Subject: front wheel disc for a rubber track. Discs run in pairs, one outside each row of drive lugs, and each has its own bearing on a fixed axle.

Measured from the track's centre line, the lugs reach out to 47 mm and the track's edge is at 75 mm. The disc must carry the track's inner face at a diameter of 124 mm. The bearing is a sealed double-row type, 15 × 35 × 15.9 mm, with its inner face at 55 mm. The disc must hold it against side loads both ways, and it should be replaceable.

When the robot hits an obstacle, one disc may take the full 2 kN blow. It runs at up to 250 rpm in mud, water and grit. Four go on each robot, 800 a year.

The room between lugs and track edge is 28 mm. I use 24 mm of it, from 49 to 73 mm, which leaves 2 mm at each side.

The disc is turned from a sawn slice of 6061-T6, then recessed 9 mm deep from both faces. What remains is a 7 mm rim, a 6 mm web in mid-width and a 46 mm hub. The web stands only 2 mm off the bearing's middle, so a blow on the rim hardly tilts the bearing. The recess corners have 2 mm radii.

The bearing goes in from the lug side. Its seat is 0.025 mm under size, so the outer ring can't creep. A lip of 29 mm bore stops it on one side and a ring in a 37 mm groove on the other, which takes side loads both ways and still lets it be changed.

Six 24 mm openings on a 76 mm circle save weight and leave 14 mm spokes. The disc is anodised against weather.

The part in CadQuery (millimetres):

```python
"""Lower disc. z = 0 is its face on the lug side, 49 mm from the track's centre line; z points away from that line."""

import cadquery as cq

LOWER_D = 124
LOWER_OPENINGS = (38, 24)
DISC_W = 24
DISC_RIM = 7
DISC_WEB = 6
DISC_HUB = 46
DISC_FILLET = 2
DISC_SEAT = 6
BEARINGS = {"3202": (15, 35, 15.9), "6002": (15, 32, 9), "6202": (15, 35, 11), "6004": (20, 42, 12), "6205": (25, 52, 15)}
TIGHT = 0.025

DISC_LIP = DISC_SEAT + BEARINGS["3202"][2]
DISC_RECESS = (DISC_W - DISC_WEB) / 2
DISC_GROOVE = (BEARINGS["3202"][1] - TIGHT, 37, DISC_SEAT - 1.6, DISC_SEAT)  # DIN 472: bore, groove, from, to


def disc(d, openings):
    """A dished wheel with six openings; its bearing goes in from z = 0, against a lip and behind a DIN 472 ring."""
    seat, groove, near, far = DISC_GROOVE
    profile = [(seat, 0), (d, 0), (d, DISC_W), (29, DISC_W), (29, DISC_LIP), (seat, DISC_LIP), (seat, far), (groove, far), (groove, near), (seat, near)]
    body = (
        cq.Workplane("XZ")
        .polyline([(diameter / 2, z) for diameter, z in profile])
        .close()
        .revolve(360, (0, 0, 0), (0, 1, 0))
    )
    body = body.faces("<Z or >Z").edges().filter(lambda e: e.radius() > d / 4).chamfer(1.5)
    body = body.faces("<Z or >Z").edges().filter(lambda e: e.radius() < d / 4).chamfer(0.5)

    recess = (
        cq.Workplane("XY")
        .circle(d / 2 - DISC_RIM)
        .circle(DISC_HUB / 2)
        .extrude(DISC_RECESS)
        .faces(">Z")
        .edges()
        .fillet(DISC_FILLET)
    )
    holes = (
        cq.Workplane("XY")
        .polarArray(openings[0], 0, 360, 6)
        .circle(openings[1] / 2)
        .extrude(DISC_W)
    )
    return body.cut(recess).cut(recess.mirror("XY", (0, 0, DISC_W / 2))).cut(holes)


result = disc(LOWER_D, LOWER_OPENINGS)
```
